Each film-stretching roller in our wrapping robot is an aluminium tube, 60 mm outside and 55 mm inside at its ends, for a depth of 16 mm; beyond that it is narrower. I need the shaft end that joins its upper end to the drive. Zero is the tube's end face, up positive.

A 6004 bearing sits from 6 to 18; its inner ring is 27 mm outside, and it must locate the roller endwise. A gear or pulley with a 20 mm bore and a 6 mm keyway sits from 18 to 54 and has to be held down, yet come off for service. Torque is 8 N m, with peaks of 14. A belt may pull sideways with 900 N at 40 mm height. The joint with the tube must never slip, and there's no room for screws in it. Two per robot, so 500 a year.

The joint is a press fit: a 16 mm long head of 55.08 mm in the 55 mm bore. The 2.5 mm tube wall then grips with about 8.3 MPa. At a friction of 0.12, and with 15 mm of full contact between the lead-ins, that holds some 71 N m, five times the peak, with about 100 MPa in the tube.

Above the tube, a 25 mm shoulder bears on the bearing's inner ring and stays clear of its seal. The bearing's seat is 20.01 mm, a light press. Past it the shaft is 19.96 mm, so gear or pulley slides on. The belt bends the shaft with 900 × 28 = 25 N m at the bearing, or 32 MPa.

A 20 mm key carries the torque at about 40 MPa. The shaft ends 0.5 mm below the hub, so a washer and an M8 screw clamp the hub onto the bearing.

It is turned from an S355 slug, then tapped and milled for the key.

CAD program (FreeCAD, mm):

```python
"""Drive stub. The tube's end face, the brief's zero, lies at z = 562 here; up is +z."""

import math
import FreeCAD as App
import Part
from FreeCAD import Vector

UP = Vector(0, 0, 1)
AFT = Vector(1, 0, 0)
PITCH = {3: 0.5, 4: 0.7, 5: 0.8, 6: 1, 8: 1.25, 10: 1.5, 12: 1.75, 20: 2.5}
JOURNAL_TIGHT = 0.01
KEY = 6
KEY_L = 20
KEY_SUNK = 3.5
JOURNAL, SLIP = 20, 0.04  # a bore of 20 H7, and the play of a shaft in it
FLANGE_T = 5
FLANGE_H = 15
FLANGE_LIP = 3
FLOOR_Z = 28
PLATE_T = 8
TOP_Z = 570
TOP_T = 8
FLOOR_TOP, TOP_TOP = FLOOR_Z + PLATE_T, TOP_Z + TOP_T
STRETCH_L = 512
STRETCH_BARE = 3
STRETCH_SHAFT = 25
STUB_SEAT = (55, 16)
STUB_TIGHT = 0.08
DRIVE_HUB = 20
DRIVE_FACE = 16


def tan(angle):
    return math.tan(math.radians(angle))


def turn(*points):
    """Revolves the profile (radius, z) about z."""
    spots = [Vector(r, 0, z) for r, z in points]
    face = Part.Face(Part.makePolygon(spots + spots[:1]))
    return face.revolve(Vector(0, 0, 0), UP, 360)


def shaft(*steps, edge=0.5):
    """The profile of a solid shaft from steps (diameter, from z, to z), with a lead-in at both ends."""
    points = [p for d, low, high in steps for p in ((d / 2, low), (d / 2, high))]
    (r0, z0), (r1, z1) = points[0], points[-1]
    return [(0, z0), (r0 - edge, z0), (r0, z0 + edge), *points[1:-1], (r1, z1 - edge), (r1 - edge, z1), (0, z1)]


def tap(d, depth, place):
    """A blind thread, drilled three pitches deeper."""
    core, floor = (d - PITCH[d]) / 2, -depth - 3 * PITCH[d]
    hole = turn((0, 0), (d / 2, 0), (d / 2, -depth), (core, -depth), (core, floor), (0, floor - core * tan(31)))
    return hole.translated(place)


def key_seat(d, z, length=KEY_L):
    """The seat of a key on the +x side of a shaft."""
    x, r = d / 2 - KEY_SUNK, KEY / 2
    low, high = z - length / 2, z + length / 2
    a, b = Vector(x, r, low + r), Vector(x, r, high - r)
    c, e = Vector(x, -r, high - r), Vector(x, -r, low + r)
    seat = Part.Wire([
        Part.LineSegment(a, b).toShape(),
        Part.Arc(b, Vector(x, 0, high), c).toShape(),
        Part.LineSegment(c, e).toShape(),
        Part.Arc(e, Vector(x, 0, low), a).toShape(),
    ])
    return Part.Face(seat).extrude(AFT * KEY)


DRIVE_FOOT = TOP_TOP + FLANGE_T - FLANGE_LIP
DRIVE_TOP = DRIVE_FOOT + DRIVE_HUB + DRIVE_FACE
MID_Z = (FLOOR_TOP + TOP_Z) / 2
STRETCH_SEAT = (FLOOR_Z - FLANGE_T + FLANGE_H + 0.5, TOP_TOP + FLANGE_T - FLANGE_H)  # the upper bearing locates the roller
DRIVE_KEY = (DRIVE_FOOT + DRIVE_TOP) / 2
TUBE_END = STRETCH_L / 2 + STRETCH_BARE

end = MID_Z + TUBE_END
stub = turn(*shaft((STUB_SEAT[0] + STUB_TIGHT, end - STUB_SEAT[1], end), (STRETCH_SHAFT, end, STRETCH_SEAT[1]), (JOURNAL + JOURNAL_TIGHT, STRETCH_SEAT[1], DRIVE_FOOT - 0.5),
                   (JOURNAL - SLIP, DRIVE_FOOT - 0.5, DRIVE_TOP - 0.5)))
stub = stub.cut(key_seat(JOURNAL, DRIVE_KEY))
stub = stub.cut(tap(8, 18, Vector(0, 0, DRIVE_TOP - 0.5)))

result = stub
Part.show(result)
```
